Chips fly off the rear edge of a router's table. A tool rack closes part of that edge; this guard closes the rest.

- Position: behind the table, from its near corner along 492 mm to the rack's end.
- The table's frame lies 52 mm below the table's top and extends 160 mm behind its edge.
- Three M5 threads in the frame, 140 mm behind the edge, at 70, 250 and 430 mm from the near corner.
- Must stop chips up to at least 90 mm above the table, and return them to it.
- No gap between this part and the table's edge wider than 3 mm.
- Screws reachable from above with the table in place.
- Load: chips and a brush. Quantity: 20 a year.

Chips should slide back by themselves, so the guard is a 45 degree slope that starts at the table's edge, with about 2 mm of gap, and rises to a ridge about 110 mm above the table.

One 3 mm S235 sheet makes slope, back and foot with two bends. From the ridge the back drops straight to the frame, so the slope needs no separate brackets. The foot turns away from the table. Its three 5.5 mm holes then lie behind the back wall, open to a key from above and out of the chips. The foot stops 5 mm short of the frame's end.

The guard is 489 mm long, which leaves 3 mm to the rack. It is laser-cut, bent and powder coated, and comes off with three screws for cleaning.

CAD program (build123d, mm):

```python
"""Chip guard.

x = 0 is the back's face toward the table, 115 mm behind the table's edge, and x runs away from the table.
y = 0 is the end at the rack, and the table's near corner is at y = -489. z = 0 is the frame's top, 52 mm below the table's.
"""

from build123d import *

FLANGE = 20
SEAT_DEPTH = 2
CLEAR = {3: 3.4, 4: 4.5, 5: 5.5, 6: 6.6, 8: 9, 10: 11, 12: 13.5}


def row(first, pitch, count):
    return [first + pitch * i for i in range(count)]


def grid(us, vs):
    return [(u, v) for u in us for v in vs]


TUBE = 200
BASE_BOTTOM = 105
BASE_TOP = BASE_BOTTOM + TUBE
SEAT_TOP = BASE_TOP + FLANGE
BED_BOTTOM = SEAT_TOP + FLANGE
BED_TOP = BED_BOTTOM + TUBE
GUIDE = {25: dict(width=23, height=22, pitch=60, screw=6, sink=(11, 9), block=(84, 48, 40), body=58, holes=35, thread=8),
         30: dict(width=28, height=26, pitch=80, screw=8, sink=(14, 12), block=(97, 60, 45), body=70, holes=40, thread=10)}
SHOULDER = 2
X_PAD = 25
TABLE = (1200, 1220, 30)
BEARER_HEIGHT = 22
X_RAIL_Z = BED_TOP + X_PAD - SHOULDER
FRAME_SEAT = X_RAIL_Z + GUIDE[25]["block"][2]
FRAME_BOTTOM = FRAME_SEAT - SEAT_DEPTH
FRAME_TOP = FRAME_BOTTOM + FLANGE
TABLE_TOP = FRAME_TOP + BEARER_HEIGHT + TABLE[2]
FRAME_X = (-1520, -130)
TRAY_SHEET = 3
GUARD_Y, GUARD_RIDGE, GUARD_SCREWS = (-610, -121), (-175, 790), grid([-150], row(-540, 180, 3))
UP = (0, 0, 1)
BELOW = (Align.CENTER, Align.CENTER, Align.MAX)
CUT = Mode.SUBTRACT


def holes(points, out, d, depth):
    """Holes from the given points of a face that looks toward `out`."""
    with Locations(*[Plane(p, z_dir=out) for p in points]):
        Cylinder(d / 2, depth, align=BELOW, mode=CUT)


def on_z(z, spots):
    return [(x, y, z) for x, y in spots]


def shifted(spots, u, v):
    return [(a + u, b + v) for a, b in spots]


def folded(line, t, r=None):
    """Section of a sheet that lies on the left of the line, bent with the inside radius r."""
    line, r = [Vector(p) for p in line], r or t
    ways = [(b - a).normalized() for a, b in zip(line, line[1:])]
    lefts = [Vector(-w.Y, w.X) for w in (ways[0], *ways, ways[-1])]
    other = [p + (a + b) * (t / (1 + a.dot(b))) for p, a, b in zip(line, lefts, lefts[1:])]
    with BuildSketch() as section:
        Polygon(*line, *reversed(other), align=None)
        for p, q, a, b in zip(line[1:], other[1:], ways, ways[1:]):
            inner, outer = (q, p) if a.cross(b).Z > 0 else (p, q)
            fillet(section.vertices().sort_by_distance(inner)[0], r)
            fillet(section.vertices().sort_by_distance(outer)[0], r + t)
    return section.sketch


def fold(plane, line, t, reach, r=None):
    """Adds a folded sheet: its section lies on the plane, and it reaches from, to along the plane's normal."""
    extrude(plane.offset(reach[0]) * folded(line, t, r), amount=reach[1] - reach[0], dir=plane.z_dir)


x, z = GUARD_RIDGE[0], GUARD_RIDGE[1] - FRAME_TOP
rise = GUARD_RIDGE[1] - TABLE_TOP
with BuildPart() as p:
    fold(Plane.XZ, [(-rise, z - rise), (0, z), (0, 0), (FRAME_X[1] - x - 5, 0)], TRAY_SHEET, (0, GUARD_Y[1] - GUARD_Y[0]))
    holes(on_z(TRAY_SHEET, shifted(GUARD_SCREWS, -x, -GUARD_Y[1])), UP, CLEAR[5], TRAY_SHEET)

result = p.part
```
